Each rotor of a toy hexacopter needs a guard on its outward side, so that a wall meets it before the propeller.

Take the rotor shaft as axis, x pointing away from the craft's centre, z = 0 at the shell seam. The guard stands on a flat pod deck at z = 5. The deck has two 2.26 mm holes, 4 mm deep, at (5, ±7), and a pilot for a 1.7 x 8 mm screw at (8.5, 0). A motor cover of 5.2 mm radius rises round the shaft.

The propeller is 133 mm across. Its underside is at z = 28 at the tips and z = 23 at 20 mm radius. The next shafts are 149 mm away. The craft's size class puts the guard's outermost point at 81 mm.

Target: 5 N anywhere on it without touching the blades. Keep it to about 3 g, replaceable by the owner. The moulds have no sliding cores.

A full ring of 81 mm radius would hit its neighbour on 149 mm centres, so the rim is an arc of nearly 60° to each side of x.

It is moulded in polypropylene, which survives repeated bending. Two 4.5 mm spokes leave the root at 37° and fork about 62 mm from the shaft into the rim's returned end and a 3.7 mm branch. The 4.1 mm rim lies at z = 22.5, just under the blade tips and, along its main arc, about 10 mm outside them. Joints between rods have 1 mm blends; the spokes meet the root without any. The mould parts along the middle of every rod, so round rods need no slides.

The 3.8 mm thick root curves round the motor cover. Two pegs take the twist and one screw holds it down.

The 5 N target sets the thickness of the rods. With spokes of 3.4 mm, a rim of 3.1 mm and branches of 2.8 mm, I estimate contact at 2 N on a rim end, 3.5 N between and 8 N at the crown. Every rod is therefore a third thicker than that. Stiffness goes with the fourth power of the diameter, so the 2 N becomes about 6 N. The rim's middle lies 0.5 mm lower than a 3.1 mm rim's would, so its extra thickness takes nothing from the gap under the blades. The guard weighs about 5 g, 2 g over its target. Six of them put 12 g more on the craft, and the lead engineer has to accept that or a lower load on the rim ends.

The part in CadQuery (millimetres):

```python
"""Guard."""

import math
import cadquery as cq

DRAFT = 1.0
DECK = 5
SCREW_CLEAR = 1.9
CAP_NECK = 4.6
GUARD_REACH, RIM_D, SPOKE_D, BRANCH_D, GUARD_BLEND = 81, 4.1, 4.5, 3.7, 1
RIM_R = GUARD_REACH - RIM_D / 2
SPOKE_Z, FORK_Z, RIM_Z = DECK + SPOKE_D / 2 + 0.1, 12, 22.5
SPOKE_ROOT, FORK = (6, 6), (48.6, 38.2)
RIM_PATH = [(*FORK, 0), (48, 43.5, 0.08), (44, 51, 0.42), (38.5, 59, 0.83), (37.9, 62.4, 0.96), (40.2, 65.1, 1), (44, 64.5, 1), (54.1, 57.1, 1), (64.1, 45.7, 1), (72.1, 32.1, 1), (77.2, 16.4, 1), (RIM_R, 0, 1)]  # x, y, share of the rise
BRANCH_PATH = [(*FORK, 0), (53, 38.6, 0.08), (61, 37.3, 0.5), (68.5, 34.4, 0.93), (72.1, 32.1, 1)]
ROOT_R, ROOT_ANGLE, ROOT_T, GUARD_SCREW_AT = 11.1, 72, 3.8, 8.5
GUARD_PEG, GUARD_PEG_D, GUARD_PEG_L = (5, 7), 2.2, 4


def slope(degrees):
    return math.tan(math.radians(degrees))


def cone(d, z0, z1, at=(0, 0), draft=DRAFT):
    """A round boss or pin, d across at z0, that widens by its draft toward z1."""
    length = abs(z1 - z0)
    return cq.Solid.makeCone(d / 2, d / 2 + length * slope(draft), length, cq.Vector(*at, z0), cq.Vector(0, 0, z1 - z0))


def guard_pegs():
    return [(GUARD_PEG[0], way * GUARD_PEG[1]) for way in (1, -1)]


def guard_paths():
    """Centre lines of the rim with its returned ends, and of the two branches from the forks."""
    def lift(path, way):
        return [cq.Vector(x, way * y, FORK_Z + share * (RIM_Z - FORK_Z)) for x, y, share in path]

    def spline(points, start, end):
        return cq.Edge.makeSpline(points, tangents=[cq.Vector(*start), cq.Vector(*end)], scale=False)

    rim = spline(lift(RIM_PATH, 1) + lift(RIM_PATH, -1)[-2::-1], (0.1, 1, 0), (-0.1, 1, 0))
    return [rim, *(spline(lift(BRANCH_PATH, way), (1, way * 0.2, 0), (0.9, way * -0.5, 0)) for way in (1, -1))]


def spoke_ends(way):
    return [cq.Vector(x, way * y, z) for (x, y), z in ((SPOKE_ROOT, SPOKE_Z), (FORK, FORK_Z))]


def polar(r, degrees):
    return r * math.cos(math.radians(degrees)), r * math.sin(math.radians(degrees))


# root: a sector on the pod's deck that lies round the cap, with two pegs and a screw
inner_r = CAP_NECK + 0.9
guard = (
    cq.Workplane("XY", origin=(0, 0, DECK))
    .moveTo(*polar(inner_r, -ROOT_ANGLE))
    .lineTo(*polar(ROOT_R, -ROOT_ANGLE))
    .threePointArc((ROOT_R, 0), polar(ROOT_R, ROOT_ANGLE))
    .lineTo(*polar(inner_r, ROOT_ANGLE))
    .threePointArc((inner_r, 0), polar(inner_r, -ROOT_ANGLE))
    .close()
    .extrude(ROOT_T, taper=DRAFT)
    .cut(cq.Workplane(obj=cone(SCREW_CLEAR, DECK, DECK + ROOT_T, (GUARD_SCREW_AT, 0))))
)
for at in guard_pegs():
    guard = guard.union(cq.Workplane(obj=cone(GUARD_PEG_D - 0.06, DECK - GUARD_PEG_L, DECK, at, 0.5)))

# spokes, round at both ends
for way in (1, -1):
    a, b = spoke_ends(way)
    axis = b - a
    length, r = axis.Length, SPOKE_D / 2
    k = r * math.sqrt(0.5)
    spoke = (
        cq.Workplane(cq.Plane(a, axis, axis.cross(cq.Vector(0, 0, 1))))
        .moveTo(-r, 0)
        .threePointArc((-k, -k), (0, -r))
        .lineTo(length, -r)
        .threePointArc((length + k, -k), (length + r, 0))
        .close()
        .revolve(360, (0, 0), (1, 0))
    )
    guard = guard.union(spoke)

# rim and branches
for path, d in zip(guard_paths(), (RIM_D, BRANCH_D, BRANCH_D)):
    start = cq.Plane(path.positionAt(0), cq.Vector(0, 0, -1), path.tangentAt(0))
    guard = guard.union(cq.Workplane(start).circle(d / 2).sweep(path))

# blends where the rods meet
guard = (
    guard.edges()
    .filter(lambda e: e.geomType() != "CIRCLE" and e.Length() < 5 * RIM_D and e.Center().x > FORK[0] - SPOKE_D)
    .fillet(GUARD_BLEND)
)

result = guard
```
